A gear motor swings one mop of a floor robot out to the wall and back. Needed here is the gear on its shaft; 200,000 a year. The shaft points down, is Ø3 mm with a flat that leaves 2.5 mm, and ends 0.4 mm above the chassis floor; the flat is 7.8 mm long. The gear drives an acetal sector of module 0.6, 46 teeth to the full circle, 20° and no profile shift, which lies from 0.2 to 4 mm above that floor with its axis 18 mm away. Screw heads hang down to 7.7 mm above the floor, close to the shaft. Normal torque at the sector is 0.2 N m; against its end stops the motor stalls at 0.4 N m. Movement is slow and occasional.

An 18 mm centre distance and 46 teeth leave 14 teeth for the pinion. Nylon PA6 is tough under the shock of each stop and runs well on the acetal sector; the gear is injection moulded with its D-shaped bore.

The flat carries the torque, and the bore is 0.02 mm under the shaft's size, so the gear also stays on by its grip. It is 6.1 mm long although the sector is only 3.8 mm thick: the extra length gives the flat more area. Its lower end is flush with the shaft's, and its top stays 1.2 mm below the screw heads.

The teeth share 3.6 mm of width with the sector. In normal use they carry 0.2/0.0138 = 14.5 N, about 24 MPa at the root. A stall doubles that to about 49 MPa if one tooth takes it all. That is close to what moist nylon holds, so repeated runs against the stops have to be tested.

The model, in CadQuery:

```python
"""Swing pinion, about the shaft's axis. z points up, and the chassis floor is at z = 22."""

from math import acos, cos, degrees, pi, radians, sin, sqrt, tan
import cadquery as cq


def polar(r, angle, centre=(0, 0)):
    return centre[0] + r * cos(radians(angle)), centre[1] + r * sin(radians(angle))


BACKLASH = 0.25
SWING_STAGE = (0.6, 14, 46)
SECTOR_Z = (22.2, 26)


def dee(plane, d, over):
    """A shaft's section with a flat toward +y."""
    y = over - d / 2
    x = sqrt(d * d / 4 - y * y)
    return plane.moveTo(-x, y).threePointArc((0, -d / 2), (x, y)).close()


def teeth(plane, module, count, shift=0.0):
    """Involute teeth of 20 degrees with backlash, the first one on +x."""
    pitch = module * count / 2
    base, tip, root = pitch * cos(radians(20)), pitch + module * (1 + shift), pitch - module * (1.25 - shift)
    involute = lambda r: tan(acos(min(base / r, 1))) - acos(min(base / r, 1))
    half = lambda r: degrees((module * (pi / 2 + 2 * shift * tan(radians(20))) - BACKLASH * module / 2) / (2 * pitch) + involute(pitch) - involute(r))
    step = 360 / count
    outline = plane.moveTo(*polar(root, -half(root)))
    for k in range(count):
        up, down = ([polar(r, k * step + s * half(r)) for r in (root, (root + tip) / 2, tip)] for s in (-1, 1))
        if k > 0:
            outline = outline.lineTo(*up[0])
        outline = outline.threePointArc(up[1], up[2]).lineTo(*down[2]).threePointArc(down[1], down[0])
    return outline.close()


start, end = SECTOR_Z[0] + 0.2, SECTOR_Z[1] + 2.5
gear = teeth(cq.Workplane("XY", origin=(0, 0, start)), *SWING_STAGE[:2]).extrude(end - start)

start, end = SECTOR_Z[0], SECTOR_Z[1] + 3
bore = dee(cq.Workplane("XY", origin=(0, 0, start)), 2.98, 2.48).extrude(end - start)

result = gear.cut(bore)
```
